A robot's shoulder is relieved by compression springs that a rod draws together inside a housing. This part is the housing's middle length.

The datum is the spring axis and the rear joint face. Angle 0° points to the robot's column.

- The outer spring is 210 mm across and must move freely.
- The rear neighbour carries the pivots, and the front neighbour takes the springs' push. Their joint faces are 380 mm apart.
- Both neighbours have four M12 screws at radius 122 mm, at 45°, 135°, 225° and 315°, and two 10 mm pins at radius 128 mm, at 90° and 270°.
- At 0° a swinging casting passes 137 mm from the axis.
- The springs pull the two joints apart with up to 34 kN, at every stroke.
- Splashes and dust outside, grease inside. 1,000 a year.

The section is the same from end to end, and 1,000 a year justify an extrusion die. The part is therefore a sawn length of 6061-T6 profile, faced, drilled, tapped and reamed at each end in one holding.

The bore of 218 mm leaves 4 mm round the outer spring. Outside, the profile is a hexagon of 268 mm across flats with 45 mm corner radii. One flat faces the swinging casting and clears it by 3 mm. Two corners lie at 90° and 270°, where the wall grows from 25 to about 39 mm and leaves 14 mm of metal on either side of the pins.

The pull hardly loads the wall: 34,000 N over about 24,000 mm² is 1.4 MPa. The screws decide its thickness. Each takes 8.5 kN, and its hole is threaded 30 mm deep, 2.5 diameters, because aluminium threads are weaker than steel ones. Powder coating protects the outside.

CAD program (CadQuery, mm):

```python
"""Spring barrel. A length of the six-sided profile.

z runs forward along the spring axis from the pivots' axis, so the rear joint face lies at z = 30. x points to 0°.
"""

import math
import cadquery as cq

PITCH = {12: 1.75}
TAP_DRILL = {12: 10.2}


def polar(radius, angle):
    return radius * math.cos(math.radians(angle)), radius * math.sin(math.radians(angle))


def drilled(d, depth, tap=0, thread=0):
    """What a drilled hole takes away, its mouth at the origin. depth: of the full diameter; tap, thread: size and length of its thread."""
    r = d / 2
    mouth = [(r, -thread), (tap / 2, -thread), (tap / 2, 1)] if tap else [(r, 1)]
    profile = [(0, -depth - 0.3 * d), (r, -depth), *mouth, (0, 1)]
    return cq.Workplane("XZ").polyline(profile).close().revolve(360, (0, 0), (0, 1))


def tapped(size, thread):
    return drilled(TAP_DRILL[size], thread + math.ceil(3 * PITCH[size]), size, thread)


BARREL_AF, BARREL_CORNER, BARREL_BORE = 268, 45, 218
BARREL_SEAM = 30
BARREL_FRONT = 410
BARREL_SCREWS = [polar(122, a) for a in (45, 135, 225, 315)]
BARREL_DOWELS, BARREL_DOWEL_D, BARREL_DOWEL_L = [polar(128, a) for a in (90, 270)], 10, 24

BARREL_HOLES = [(tapped(12, 30), x, y) for x, y in BARREL_SCREWS]
BARREL_DOWEL_HOLES = [(drilled(BARREL_DOWEL_D, BARREL_DOWEL_L / 2 + 1), x, y) for x, y in BARREL_DOWELS]
BARREL_CUTS = BARREL_HOLES + BARREL_DOWEL_HOLES

# A rounded hexagon
barrel = (
    cq.Workplane("XY", origin=(0, 0, BARREL_SEAM))
    .polygon(6, 2 * BARREL_AF / math.sqrt(3))
    .extrude(BARREL_FRONT - BARREL_SEAM)
    .edges("|Z")
    .fillet(BARREL_CORNER)
    .rotate((0, 0, 0), (0, 0, 1), 30)
)
barrel = barrel.cut(
    cq.Workplane("XY", origin=(0, 0, BARREL_SEAM)).circle(BARREL_BORE / 2).extrude(BARREL_FRONT - BARREL_SEAM)
)

# The same holes in both ends
for hole, x, y in BARREL_CUTS:
    barrel = barrel.cut(hole.translate((x, y, BARREL_FRONT)))
    barrel = barrel.cut(hole.mirror("XY").translate((x, y, BARREL_SEAM)))

result = barrel
```
